Link from shoulder to elbow of a 210 kg welding robot. Datum: shoulder axis in the seat plane; x runs to the elbow axis at 1,135, z away from the seats.

- Shoulder output: disc 270, 6 high; 18 M16 on 200 from 0°; 20 mm pin at radius 68, 270°.
- Elbow output: disc 205, 6 high; 12 M16 on 165 from 15°.
- Under every M16 head: a hardened washer, 30 across, 3 thick.
- Stop buffers, 4 below the seats: shoulder radius 225, 60 wide, 80 deep, met 26° each side of +x; elbow radius 192, 70 wide, 50 deep, 9° each side of −x.
- Zeroing pins, 8 mm, from above, through the arm into holes 12 deep in the stop blocks under it: radius 209 at 123°; elbow 168 at 282.5°.
- Hose clamps: z = 214, x 315 and 865, M8 at y ±50; z = 156, x 375 and 805, M8 at ±36.
- Hub covers, z = 120: 250 across, 3 thick; each 3 M6 on 74 from 60°.

Loads: 11,000 N m weight; ±7,000 sideways each swing; 17,500 peak. Its own weight loads the shoulder. 300 yearly.

The arm's weight hangs on the shoulder, so I use aluminium A356, heat-treated to T6. At 300 a year a sand casting gives a closed hollow section with pads and stop teeth cast on; milling it from solid would waste most of the block.

It is cast on its flat seat side, with one core hung from the openings in the two hubs. The sides have 1.5° of draft.

Sideways swings settle the depth. The body is 150 mm deep, the necks 116 and the hubs 120. The core narrows at the necks, to keep their walls at 14 mm or more. I estimate ±29 MPa at 7,000 N m and 84 MPa at the peak, still to be tested, against about 60 MPa in fatigue and 210 at yield.

Pockets 238 mm across leave webs of 28 mm under the M16 heads. The teeth under the seat plane reach 84 and 54 mm down, to the full depth of their buffers. Posts 64 mm high lift the upper clamps.

The elbow's tooth stands on the plain seat face, with no lug round it. The buffers' tops lie only 4 mm under that face. A lug 8 mm deep would spread to about 16° each side, against the tooth's 9°, and strike them about 7° before the tooth does. So the wall over the tooth gains its 8 mm on the core's side, and is at least 22 mm thick there.

The model, in CadQuery:

```python
"""Upper arm."""

import math
import cadquery as cq

UPPER_ARM = 1135
PILOT = 6                       # depth of the recesses that centre the large reducers
PITCH = {6: 1, 8: 1.25}
CLEAR = {16: 17.5}
DRILL_POINT = 118
LEAD_IN = 0.8                   # chamfer of milled seats
GAUGE = 8
LOCATOR = 20                    # locating pins DIN 6321

# Reducers: diameter of the output, its screw circle and number of screws
MAIN_OUTPUT, MAIN_SCREWS, MAIN_DOWEL_CIRCLE = 270, (200, 18), 136
ELBOW_OUTPUT, ELBOW_SCREWS = 205, (165, 12)
BUFFER_ROOM = 4
SHOULDER_STOP = dict(radius=225, tooth=26, width=60, height=80, gauge=33, gauge_r=209)
ELBOW_STOP = dict(radius=192, tooth=9, width=70, height=50, gauge=192.5, gauge_r=168)
TOOTH_HORN, TOOTH_WAIST = 5, (225, 12)      # A2's tooth reaches to both walls of the arm: degrees of full width at each end; radius and half angle of the rest
BIG_CLAMP_SCREWS = (-50, 50)
SMALL_CLAMP_WIDTH, SMALL_CLAMP_SCREWS = 92, (-36, 36)
ARM_ROWS = [(0, 146, 114), (135, 146, 116), (235, 146, 142), (285, 145, 150), (600, 141, 150), (915, 134, 150), (1000, 133, 116), (UPPER_ARM, 131, 114)]    # x, half depth, thickness
# x, half width, bottom, top. The bottom rises by 8 over the elbow's tooth, to thicken the wall at its root
ARM_ROOM = [(50, 90, 50, 88), (124, 94, 48, 88), (170, 108, 18, 102), (235, 126, 14, 124), (285, 127, 14, 135), (865, 117, 14, 135), (905, 117, 22, 135), (975, 102, 26, 104), (1011, 88, 48, 88), (1085, 86, 50, 88)]
ARM_CHAMFER, ARM_DRAFT, TOOTH_DRAFT, ARM_GATE_FLAT = 30, 1.5, 1, -150
SCOOP_X, SCOOP, SCOOP_DRAFT, ARM_WALL = 100, (130, 110), 5, 15      # the hub's flat runs on into the slope above the shoulder as an oval: its middle and half axes
HUB_RADII, HUB_T, HUB_WEB, HUB_POCKET, HUB_BOSS = (154, 158), 120, 34, 238, 100
HUB_COVER_CIRCLE = 74
LUG = [(-20, -40), (0, -58), (34, -54, 10), (58, -34, 14), (58, 34, 14), (34, 54, 10), (0, 58), (-20, 40)]
LUG_H, LUG_X = 26, 226          # at the shoulder only, where the tooth is wider; at the elbow a lug would strike the buffers before the tooth does
ARM_TOP, POST_H, SMALL_PAD_H = 150, 64, 6
ARM_PAD, ARM_PAD_H = (720, 817, -103, 103), 2
BIG_CLAMP_X, SMALL_CLAMP_X = (315, 865), (375, 805)
HUBS = [(0, 0, 0), (UPPER_ARM, 0, 0)]
ARM_STOPS, EAR_T = [(HUBS[0], SHOULDER_STOP), (HUBS[1], ELBOW_STOP)], 30


def polar(radius, angle):
    return radius * math.cos(math.radians(angle)), radius * math.sin(math.radians(angle))


def oblong(u0, u1, v0, v1, radius):
    return [(u, v, radius) for u, v in ((u0, v0), (u1, v0), (u1, v1), (u0, v1))]


def outline(corners):
    """A sketch through corners (u, v) or (u, v, radius)."""
    points = [corner[:2] for corner in corners]
    sketch = cq.Sketch().polygon(points + points[:1])
    for u, v, radius in (corner for corner in corners if len(corner) == 3):
        sketch = sketch.vertices(cq.selectors.NearestToPointSelector((u, v, 0))).fillet(radius).reset()
    return sketch


def turned(section, centre=(0, 0, 0)):
    """Revolves a section of (radius, height) corners about an upright axis."""
    return cq.Workplane("XZ", origin=centre).placeSketch(outline(section)).revolve(360, (0, 0, 0), (0, 1, 0))


def level(z):
    return cq.Workplane("XY", origin=(0, 0, z))


def arm_scoop(wall=0):
    low, high = HUB_T - 1 - wall, ARM_TOP
    lower, upper = [
        [half + wall + (z - HUB_T) * math.tan(math.radians(SCOOP_DRAFT)) for half in SCOOP]
        for z in (low, high)
    ]
    return (
        cq.Workplane("XY", origin=(SCOOP_X, 0, low))
        .ellipse(*lower)
        .workplane(offset=high - low)
        .ellipse(*upper)
        .loft()
    )


def stop_tooth(stop, hub, way):
    inside, outside = stop["radius"] - stop["width"] / 2, stop["radius"] + stop["width"] / 2
    half = [(inside, stop["tooth"]), (outside, stop["tooth"]), (outside, stop["tooth"] - TOOTH_HORN)]
    if stop is SHOULDER_STOP:
        half.append(TOOTH_WAIST)
    points = [polar(radius, -angle) for radius, angle in half]
    points += [polar(radius, angle) for radius, angle in half[::-1]]
    return (
        cq.Workplane(cq.Plane(origin=hub, xDir=(way, 0, 0), normal=(0, 0, -1)))
        .polyline(points)
        .threePointArc((inside, 0), points[0])
        .close()
        .extrude(stop["height"] + BUFFER_ROOM, taper=TOOTH_DRAFT)
    )


def upper_arm_skin():
    lean = math.tan(math.radians(ARM_DRAFT))
    sections = []
    for x, half, thick in ARM_ROWS:
        side = [(half, 0), (half - lean * (thick - ARM_CHAMFER), thick - ARM_CHAMFER), (half - ARM_CHAMFER, thick)]
        sections.append(outline(side + [(-y, z) for y, z in side[::-1]]).moved(cq.Location((0, 0, x))))
    skin = cq.Workplane("YZ").placeSketch(*sections).loft(ruled=True).cut(arm_scoop())

    for hub, radius in zip(HUBS, HUB_RADII):
        skin = skin.union(turned([(0, 0), (radius, 0), (radius - 2, HUB_T - 26, 12), (128, HUB_T), (0, HUB_T)], hub))

    skin = skin.union(
        cq.Workplane(cq.Plane(origin=(LUG_X, 0, 0), xDir=(1, 0, 0), normal=(0, 0, -1)))
        .placeSketch(outline(LUG))
        .extrude(LUG_H, taper=3)
    )
    for way, (hub, stop) in zip((1, -1), ARM_STOPS):
        skin = skin.union(stop_tooth(stop, hub, way))
        ear = cq.Plane(origin=hub, xDir=(*polar(1, stop["gauge"] + 90), 0), normal=(0, 0, 1))
        skin = skin.union(
            cq.Workplane(ear)
            .placeSketch(outline(oblong(120, stop["gauge_r"] + 14, -15, 15, 12)))
            .extrude(EAR_T, taper=3)
        )

    # Cast bosses, measured from their tops
    height = POST_H + 1
    for x in BIG_CLAMP_X:
        for y in BIG_CLAMP_SCREWS:
            skin = skin.union(cq.Workplane(obj=cq.Solid.makeCone(
                13 + height * math.tan(math.radians(3)), 13, height, cq.Vector(x, y, ARM_TOP - 1)
            )))

    skin = skin.union(level(ARM_TOP).placeSketch(outline(oblong(*ARM_PAD, 4))).extrude(ARM_PAD_H, taper=10))
    for x in SMALL_CLAMP_X:
        reach = SMALL_CLAMP_WIDTH / 2 + 5
        skin = skin.union(
            level(ARM_TOP)
            .placeSketch(outline(oblong(x - 20, x + 20, -reach, reach, 8)))
            .extrude(SMALL_PAD_H, taper=5)
        )
    return skin


def upper_arm_room():
    sections = [
        outline(oblong(-half, half, z0, z1, min(34, (z1 - z0) / 3))).moved(cq.Location((0, 0, x)))
        for x, half, z0, z1 in ARM_ROOM
    ]
    return cq.Workplane("YZ").placeSketch(*sections).loft(ruled=True).cut(arm_scoop(ARM_WALL))


def pilot_seat(hub, d):
    """A seat milled to fit from below, with a lead-in."""
    r = d / 2
    return turned([(0, 0), (r + LEAD_IN, 0), (r, LEAD_IN), (r, PILOT), (0, PILOT)], hub)


def tapped(spot, d, depth):
    """A blind thread from the spot down, with its drilled pilot."""
    r, small, deep = d / 2, (d - PITCH[d]) / 2, depth + 3 * PITCH[d]
    tip = deep + small / math.tan(math.radians(DRILL_POINT / 2))
    return turned([(0, -tip), (small, -deep), (small, -depth), (r, -depth), (r, 0), (0, 0)]).translate(spot)


arm = upper_arm_skin().cut(upper_arm_room())
for hub in HUBS:
    arm = arm.cut(turned([(0, 20), (22, 20, 8), (25, HUB_T + 10), (0, HUB_T + 10)], hub))
arm = arm.cut(
    cq.Workplane("XY")
    .box(50, 600, 600, centered=(False, True, True))
    .translate((ARM_GATE_FLAT - 50, 0, 0))
)

# Seats and recesses first, then all holes
arm = arm.cut(pilot_seat(HUBS[0], MAIN_OUTPUT)).cut(pilot_seat(HUBS[1], ELBOW_OUTPUT))
for hub in HUBS:
    arm = arm.cut(
        cq.Workplane("XY", origin=(hub[0], 0, HUB_WEB))
        .circle(HUB_POCKET / 2)
        .circle(HUB_BOSS / 2)
        .extrude(HUB_T - HUB_WEB)
    )

for hub, (diameter, count), start in ((HUBS[0], MAIN_SCREWS, 0), (HUBS[1], ELBOW_SCREWS, 180 / ELBOW_SCREWS[1])):
    arm = arm.cut(
        cq.Workplane("XY", origin=(hub[0], 0, PILOT))
        .polarArray(diameter / 2, start, 360, count)
        .circle(CLEAR[16] / 2)
        .extrude(HUB_WEB - PILOT)
    )
arm = arm.cut(
    level(PILOT)
    .pushPoints([(0, -MAIN_DOWEL_CIRCLE / 2)])
    .circle(LOCATOR / 2)
    .extrude(HUB_WEB - PILOT)
)
for hub, stop in ARM_STOPS:
    arm = arm.cut(
        cq.Workplane("XY", origin=hub)
        .pushPoints([polar(stop["gauge_r"], stop["gauge"] + 90)])
        .circle(GAUGE / 2)
        .extrude(EAR_T)
    )

# Threads of the covers and the hose clamps
for hub in HUBS:
    for angle in (60, 180, 300):
        x, y = polar(HUB_COVER_CIRCLE / 2, angle)
        arm = arm.cut(tapped((hub[0] + x, y, HUB_T), 6, 16))
for x in BIG_CLAMP_X:
    for y in BIG_CLAMP_SCREWS:
        arm = arm.cut(tapped((x, y, ARM_TOP + POST_H), 8, 26))
arm = arm.cut(
    level(ARM_TOP - ARM_WALL)
    .pushPoints([(x, y) for x in SMALL_CLAMP_X for y in SMALL_CLAMP_SCREWS])
    .circle(8 / 2)
    .extrude(ARM_WALL + SMALL_PAD_H)
)

result = arm
```
